An antenna bracket of about 2 kg stands on a survey boat's foredeck, a formed shell only 3 mm thick, and this part spreads the load of its two starboard feet from below; 100 a year are needed. Forward from the transom and out from the middle, the feet stand at x 1,152 and 1,275, y −192, each with two M5 blind rivet nuts of 7 mm body and 6 to 9 mm grip, 18 mm either side of its centre on a line along the deck and square to the foot's tube, which leans forward by 33 degrees at x 1,152 and is upright at x 1,275, and the deck has a 20 mm hole under the fore-leaning leg at x 1,152 that must be closed against water. The deck's underside falls outboard by 17 degrees at x 1,140 and 22 at x 1,235; it is free between an opening's edge at y −145 and a knuckle at y −250, which draws in to about −208 at x 1,290, where the slope meets the level side deck. A 3 mm cowl covers the deck here with a gap of 2 mm, and sleeves carry the feet's load through it to the rivet nuts.

The deck twists between the two feet, from 17 to 22 degrees, so a flat plate would touch it only in places and leave a thick, uneven glue line. Sintered PA12 follows the surface exactly, and at 100 a year it needs no tool.

The part is a curved plate 5 mm thick. With the 3 mm deck that makes about 8 mm, inside the rivet nuts' grip of 6 to 9. One piece runs under both feet, from x 1,112 to 1,312, so that a rocking bracket loads a broad patch instead of two spots. In width it lies between y −150 and −235 and narrows forward, clear of the opening; near x 1,290 its outer edge comes right up to the knuckle.

Four 7.2 mm holes pass the rivet nuts. There is none under the leg, so the plate closes the deck's 20 mm hole. The corners are rounded by 12 mm.

CAD program (CadQuery, mm):

```python
"""Starboard bow doubler."""

import math
from functools import cache
import cadquery as cq
from cadquery import Edge, Solid, Vector, Wire

WALL = 3
COWL_LINES = [(832, (50, 364), (105, 356), (125, 330)), (860, (60, 377), (135, 368), (170, 328)), (895, (75, 387), (170, 379), (222, 328)),
              (960, (98, 395), (218, 383), (292, 330)), (1045, (116, 400), (246, 372), (290, 334)), (1140, (116, 400), (250, 359), (278, 332)),
              (1235, (110, 400), (241, 347), (261, 325)), (1290, (90, 389), (224, 337), (240, 318)), (1345, (76, 374), (192, 326), (206, 308)),
              (1400, (60, 341), (148, 310), (162, 292)), (1445, (46, 310), (104, 292), (118, 274)), (1478, (36, 286), (70, 274), (84, 256))]
COWL_BLENDS = (26, 22)
COWL_GAP = 2  # for the seal between cowl and deck
PANEL_T, GLUE = 5, 0.1
COWL_TOP = 400
BRACKETS = {"bow": (1152, 33, 522, 1275, 491, 1380)}
BRACKET_Y = 192
FOOT_T = 3
FOOT_PAD = 1.7
FOOT_HOLES = [(0, -18), (0, 18)]
BOW_DOUBLER = [(1112, 150), (1292, 150), (1314, 172), (1300, 204), (1248, 225), (1112, 236)]  # under both feet of one side of the bow bracket, inboard of the deck's knuckle


def faired(rows, steps=3):
    """The rows, flattened, with further ones between them on curves that never overshoot."""
    flat = [[v for item in row for v in (item if isinstance(item, tuple) else (item,))] for row in rows]
    rates = [[v - u for u, v in zip(a, b)] for a, b in zip(flat, flat[1:])]
    slopes = [rates[0], *([2 * p * q / (p + q) if p * q > 0 else 0 for p, q in zip(a, b)] for a, b in zip(rates, rates[1:])), rates[-1]]
    between = [[(1 + 2 * t) * (1 - t) ** 2 * a + t * (1 - t) ** 2 * p + t * t * (3 - 2 * t) * b + t * t * (t - 1) * q
                for a, b, p, q in zip(flat[k], flat[k + 1], slopes[k], slopes[k + 1])]
               for k in range(len(rates)) for t in (i / steps for i in range(steps))]
    return between + flat[-1:]


def blended(knuckles, blends):
    """Half a station, from the middle outward: each knuckle becomes the three poles of a blend."""
    line = [Vector(knuckles[0].x, -knuckles[0].y, knuckles[0].z), *knuckles]
    poles = []
    for before, corner, after, blend in zip(line, line[1:], line[2:], blends):
        reach = 1 / (1 / blend + 2.1 / min((before - corner).Length, (after - corner).Length))
        poles += [corner + (before - corner).normalized() * reach, corner, corner + (after - corner).normalized() * reach]
    return poles + knuckles[-1:]


def stations(rows, inset, inward):
    """Closed sections through rows of (knuckles, blends), moved in by inset square to the surface. inward is 1 for a bottom, -1 for a top."""
    net = [blended(*row) for row in rows]
    moved = []
    for i, poles in enumerate(net):
        aft, fore = net[max(i - 1, 0)], net[min(i + 1, len(net) - 1)]
        along = [(b - a).normalized() for a, b in zip(aft, fore)]
        across = [poles[j + 1] - p if j % 3 == 0 and j < len(poles) - 1 else p - poles[j - 1] for j, p in enumerate(poles)]
        normals = [t.cross(d).normalized() * inward for t, d in zip(along, across)]
        for j in range(1, len(poles) - 1, 3):
            normals[j] = (normals[j - 1] + normals[j + 1]) * (1 / (1 + normals[j - 1].dot(normals[j + 1])))
        row = [p + n * inset for p, n in zip(poles, normals)]
        if i in (0, len(net) - 1):  # the ends stay flat
            face = Vector(0, 1, 0).cross(poles[-1] - poles[0]).normalized() * inward
            level = face.dot(poles[0]) + (inset if i == 0 else -inset)
            row = [p + t * ((level - face.dot(p)) / face.dot(t)) for p, t in zip(row, along)]
        moved.append(row)
    return [outline(row) for row in moved]


def outline(poles):
    """The whole closed station from the poles of its port half."""
    ring = [Vector(p.x, -p.y, p.z) for p in reversed(poles)] + poles
    edges = [Edge.makeLine(ring[0], ring[1])]
    for j in range(1, len(ring) - 1, 3):
        edges += [Edge.makeBezier(ring[j:j + 3]), Edge.makeLine(ring[j + 2], ring[j + 3])]
    return Wire.assembleEdges(edges + [Edge.makeLine(ring[-1], ring[0])])


def knuckles(x, values):
    return [Vector(x, y, z) for y, z in zip(values[::2], values[1::2])]


@cache
def cowl_body(inset):
    return Solid.makeLoft(stations([(knuckles(x, values), COWL_BLENDS) for x, *values in faired(COWL_LINES)], inset, -1))


def on_cowl(x, y):
    """The point on the cowl's outside above (x, y), and the upward normal there."""
    body = cowl_body(0)
    chord = Edge.makeLine(Vector(x, y, 0), Vector(x, y, 2 * COWL_TOP)).intersect(body)
    point = max((Vector(*v.toTuple()) for v in chord.Vertices()), key=lambda p: p.z)
    normal = body.facesIntersectedByLine((x, y, 0), (0, 0, 1))[-1].normalAt(point)
    return point, normal * math.copysign(1, normal.z)


def raked(name):
    rake = math.radians(BRACKETS[name][1])
    return Vector(math.sin(rake), 0, math.cos(rake))


def foot(name, brace):
    """The plane on the shell under a port foot of that bracket; its x is the way that the tube leans."""
    x, tube = BRACKETS[name][3 if brace else 0], Vector(0, 0, 1) if brace else raked(name)
    _, normal = on_cowl(x, BRACKET_Y)
    point, normal = on_cowl(x, BRACKET_Y - normal.y * (FOOT_PAD + FOOT_T / 2))
    return cq.Plane(origin=point, xDir=tube - normal * tube.dot(normal), normal=normal)


def bow_doubler():
    """The port one. It follows the deck's underside; the rivet nuts are set through both, and it closes the hole under the leg."""
    under = 2 * WALL + COWL_GAP + GLUE
    outside, inside = cowl_body(under), cowl_body(under + PANEL_T)
    doubler = (
        cq.Workplane("XY", origin=(0, 0, COWL_TOP))
        .polyline(BOW_DOUBLER)
        .close()
        .extrude(-90)
        .edges("|Z")
        .fillet(12)
        .intersect(cq.Workplane(obj=outside))
        .cut(cq.Workplane(obj=inside))
    )
    for brace in (False, True):
        drills = cq.Workplane(foot("bow", brace)).pushPoints(FOOT_HOLES).circle(7.2 / 2).extrude(-(under + PANEL_T + 2))
        doubler = doubler.cut(drills)
    return doubler


result = bow_doubler().mirror("XZ")
```
